- Two-ended steering arm that turns a servo's rotation into the pull of a link.
- Needed: 20,000 a year.
- Datum: the turning axis, z = 0 at the arm's underside.
- An aluminium hub fills the middle. Its flange, 10.8 mm across, lies under the arm. Above that it is 7.4 mm across up to z = 0.9, then a knurled 8.4 mm up to 1.9, then 7 mm up to its top at 2.7.
- Links enter 1.3 mm holes at 7.4, 12.7 and 18 mm from the axis, on either side.
- Pull on the link at 18 mm: 61 N at stall, 16 N for long spells, square to the arm and in both directions. The servo itself gives 1.1 N m at most, but it has no clutch, and knocks from the wheels can load the arm further.
- Used outdoors on race cars, with grit, water and knocks.

The arm should grip the knurl without play, which moulding it straight over the hub gives. PA6-GF30 is stiff for its mass and tough.

It is a plain bar with round ends, 42.8 x 11.2 x 2.7 mm, level with the hub's top. The weakest section is beside the hub, where the 8.4 mm collar leaves 1.4 mm on each side. Taking that width out for the full thickness, 1100 N mm / 32.6 mm³ is 34 MPa. Moist PA6-GF30 breaks at about 100 MPa, so a knock may reach some 3 N m, if the gate is at one end of the arm and keeps the weld line out of these sides. Whether knocks on the car stay below that is still to be tried. The knurl passes the torque at about 10 MPa of shear. At the outer hole the link presses with 61 / (1.3 x 2.7) = 17 MPa, and 2.75 mm of plastic remains beyond it. The inner hole is loaded most: 1100 / 7.4 = 149 N at stall, or 42 MPa, which the plastic bears for a short stall, and 39 N, or 11 MPa, for long spells.

Nylon flows under the hub's collar and so locks the arm against lifting. The mould parts at the flat underside, with the hub standing in a pocket of the core. The top edge is rounded by 0.25 mm.

The model, in build123d:

```python
"""Horn."""

from build123d import *

EDGE_R = 0.25
HORN_L = 42.8
HORN_W = 11.2
HORN_T = 2.7
LINK_HOLE_D, LINK_FIRST, LINK_PITCH, LINK_COUNT = 1.3, 7.4, 5.3, 3
LINK_HOLES = [(way * (LINK_FIRST + k * LINK_PITCH), 0) for way in (-1, 1) for k in range(LINK_COUNT)]
HUB_D = 10.8
HUB_FLANGE_H = 2.8
HUB_RING_D = 7.0
HUB_CHAMFER = 0.2
HUB_WAIST_D, HUB_WAIST_H, HUB_KNURL_D, HUB_KNURL_H = 7.4, 0.9, 8.4, 1.0
HUB_H = HUB_FLANGE_H + HORN_T


def turned(points):
    """A solid of revolution about Z from (diameter, height) corners."""
    with BuildPart() as part:
        with BuildSketch(Plane.XZ):
            Polygon(*[(d / 2, z) for d, z in points], align=None)
        revolve(axis=Axis.Z)
    return part.part


def top_edges(builder):
    return builder.edges().group_by(Axis.Z)[-1]


def hub_outline():
    """The hub's outside as (diameter, height) from its lower end: flange, waist, collar, ring. The collar is knurled, and drawn plain"""
    waist_top = HUB_FLANGE_H + HUB_WAIST_H
    knurl_top = waist_top + HUB_KNURL_H
    return [(HUB_D - 2 * HUB_CHAMFER, 0), (HUB_D, HUB_CHAMFER), (HUB_D, HUB_FLANGE_H), (HUB_WAIST_D, HUB_FLANGE_H), (HUB_WAIST_D, waist_top),
            (HUB_KNURL_D, waist_top), (HUB_KNURL_D, knurl_top), (HUB_RING_D, knurl_top), (HUB_RING_D, HUB_H)]


def hub_blank():
    return turned([(0, 0), *hub_outline(), (0, HUB_H)])


def horn_plate():
    with BuildPart() as part:
        with BuildSketch():
            SlotOverall(HORN_L, HORN_W)
        extrude(amount=HORN_T)
        fillet(top_edges(part), EDGE_R)
    return part.part


plate, hub = horn_plate(), hub_blank()
with BuildPart() as part:
    add(plate)
    with Locations(LINK_HOLES):
        Hole(LINK_HOLE_D / 2)
    with Locations((0, 0, -HUB_FLANGE_H)):
        add(hub, mode=Mode.SUBTRACT)

result = part.part
```
